This is the carrying member of a drone's folding spray boom. Stations are from the hinge's pivot.

- Inner end: it is bonded over a round stub of 15.9 mm, which runs from a shoulder at 22 mm to 52 mm.
- Three clamp rings of 18 mm bore, each 20 mm wide, hold nozzles at 40, 335 and 630 mm. They slide on from the outer end and must be free to turn until tightened.
- The hose runs outside.
- A ribbed plug closes the outer end against water. It goes 10 mm into the 16 mm bore and stands 3.5 mm proud.
- On a hard landing the loaded boom bends it with 5 N m at the shoulder.
- It may not reach beyond 900 mm, or the folded drone won't fit its trailer.
- Farm chemicals and daily washing. Light weight matters.
- 600 a year.

Stub and rings leave a tube of 18 mm outside and 16 mm inside, so the choice is material and length. In aluminium the 1 mm wall has a section modulus of 215 mm³; 5 N m gives 23 MPa, a small part of what 6061-T6 bears. The tube weighs 0.09 kg, so steel at nearly three times that would gain nothing.

It is drawn tube, sawn and anodised. There are no cross holes: the stub is bonded and the rings clamp, so nothing weakens the tube at the shoulder, where bending is greatest, and each nozzle can be turned to its right angle before its ring is tightened. With ring and tube both at 18 mm, though, there would be no play for that: drawn tube can come 0.1 mm over size, and anodising adds a little. The rings' designer is therefore asked to bore them to 18.2 mm, and the tube stays at 18 mm; the rings' 1.5 mm slits then close by about 0.6 mm to grip.

It starts on the shoulder at 22 mm and is 633 mm long. That takes it to 655 mm, well inside the 900 mm limit and 15 mm past the last ring, which ends at 640 mm. The plug takes up 10 mm of that and stays clear of the ring's grip. Nothing else sits out there, and light weight matters: a tube of 752 mm would run 134 mm past the ring and weigh 17 g, or 19%, more. The model below doesn't include the rings.

The model, in build123d:

```python
"""Boom tube."""

import math
from build123d import *

MOTOR_RADIUS = 814
ARM_HEIGHT = 672
M4_CLEAR = 4.5
TUBE_WALL = 1
SKID_WALL = 1.5
CRUSH_D = 6
PLATE_T = 2
PLATE_GAP = 50
CLAMP_STATIONS = (100, 140)
INNER_D, INNER_START, OUTER_D = 40, 90, 35
FOLD_STATION = 345
ROOT_SEAT = 18
ROOT_BOLT = 40
TIP_SEAT = 17
TIP_BOLT = 68
POD_DOWEL_D = 4
DOWEL_FIT = 0.03
POD_TUBE_END = 52
POD_BOLTS = (-141, -66)
GEAR_D, TRACK, LEG_PITCH, LEG_SPLAY = 20, 680, 130, 20.5
SKID_LENGTH = 730
PAD_D = 34
BOOM_RUNG, CROSSBAR, TANK_RUNG = 90, 185, 443
TEE_BOLT = 28
TEE_STOP = 11
BRACE_STOP = 15
SOCKET_SEAT = 20
SOCKET_BOLT = 48
SIN, COS = math.sin(math.radians(LEG_SPLAY)), math.cos(math.radians(LEG_SPLAY))
LEG_TOP = (ARM_HEIGHT - PLATE_GAP / 2 - PLATE_T - PAD_D / 2) / COS
CROSSBAR_HALF = TRACK / 2 - CROSSBAR * SIN
BEARER_BOLT_PITCH = 28
PUMP_X = -163
PUMP_BOLT_PITCH = 66
BOOM_D = 18
BOOM_RISE = 6
BOOM_LENGTH = 633  # ends 15 past the last nozzle ring: room for the plug
KNUCKLE_COLLAR = 22
ROD_D = 20
ROD_TUBE_LENGTH = 115


def at(origin=(0, 0, 0), z=(0, 0, 1), x=None):
    """The place whose Z, and X if given, point those ways."""
    return Location(Plane(origin, x_dir=x, z_dir=z))


def ring_section(outside, inside, bottom, top, edge=0.0):
    """A ring's section; its four edges are broken only if an edge size is given."""
    with BuildSketch(Plane.XZ) as sketch:
        with Locations(((outside + inside) / 4, (bottom + top) / 2)):
            Rectangle((outside - inside) / 2, top - bottom)
        if edge:
            chamfer(sketch.vertices(), edge)
    return sketch.sketch


def across(z, angle=90):
    """A line square through the Z axis at that height."""
    return at((0, 0, z), z=(math.cos(math.radians(angle)), math.sin(math.radians(angle)), 0))


SLEEVED = {"Tank rung": [(s * BEARER_BOLT_PITCH / 2, 270) for s in (1, -1)], "Crossbar": [(PUMP_X + s * PUMP_BOLT_PITCH / 2, 90) for s in (1, -1)]}
TUBES = {
    "Inner arm tube": (INNER_D, INNER_START, FOLD_STATION - ROOT_SEAT, ((CLAMP_STATIONS[0], 90), (FOLD_STATION - ROOT_BOLT, 90))),
    "Outer arm tube": (OUTER_D, FOLD_STATION + TIP_SEAT, MOTOR_RADIUS - POD_TUBE_END, ((FOLD_STATION + TIP_BOLT, 90),)),
    "Leg": (GEAR_D, TEE_STOP, LEG_TOP - SOCKET_SEAT, ((TEE_BOLT, 90), (BOOM_RUNG, 90), (CROSSBAR, 0), (TANK_RUNG, 90), (LEG_TOP - SOCKET_BOLT, 0))),
    "Skid": (GEAR_D, -SKID_LENGTH / 2, SKID_LENGTH / 2, ((-LEG_PITCH / 2, 90), (LEG_PITCH / 2, 90))),
    "Boom rung": (GEAR_D, TEE_STOP - LEG_PITCH / 2, LEG_PITCH / 2 - TEE_STOP, ((TEE_BOLT - LEG_PITCH / 2, 90), (LEG_PITCH / 2 - TEE_BOLT, 90), (0, LEG_SPLAY - BOOM_RISE))),
    "Tank rung": (GEAR_D, TEE_STOP - LEG_PITCH / 2, LEG_PITCH / 2 - TEE_STOP, ((TEE_BOLT - LEG_PITCH / 2, 90), (LEG_PITCH / 2 - TEE_BOLT, 90), *SLEEVED["Tank rung"])),
    "Crossbar": (GEAR_D, BRACE_STOP - CROSSBAR_HALF, CROSSBAR_HALF - BRACE_STOP, ((TEE_BOLT - CROSSBAR_HALF, 0), (CROSSBAR_HALF - TEE_BOLT, 0), *SLEEVED["Crossbar"])),
    "Boom tube": (BOOM_D, KNUCKLE_COLLAR, KNUCKLE_COLLAR + BOOM_LENGTH, ()),
    "Rod tube": (ROD_D, 0, ROD_TUBE_LENGTH, ()),
}
WALLS = {**dict.fromkeys(TUBES, TUBE_WALL), "Skid": SKID_WALL}
DOWELLED = {"Outer arm tube": [(MOTOR_RADIUS + POD_BOLTS[0], 90)]}
name = "Boom tube"

diameter, start, end, holes = TUBES[name]
with BuildPart() as piece:
    revolve(ring_section(diameter, diameter - 2 * WALLS[name], start, end), Axis.Z)
    for station, angle in holes:
        with Locations(across(station, angle)):
            Hole(M4_CLEAR / 2)
    for seats, bore in ((SLEEVED, CRUSH_D + 0.1), (DOWELLED, POD_DOWEL_D + DOWEL_FIT)):
        for station, angle in seats.get(name, ()):
            with Locations(across(station, angle) * Pos(0, 0, diameter / 2)):
                Hole(bore / 2, diameter / 2)

result = piece.part
```
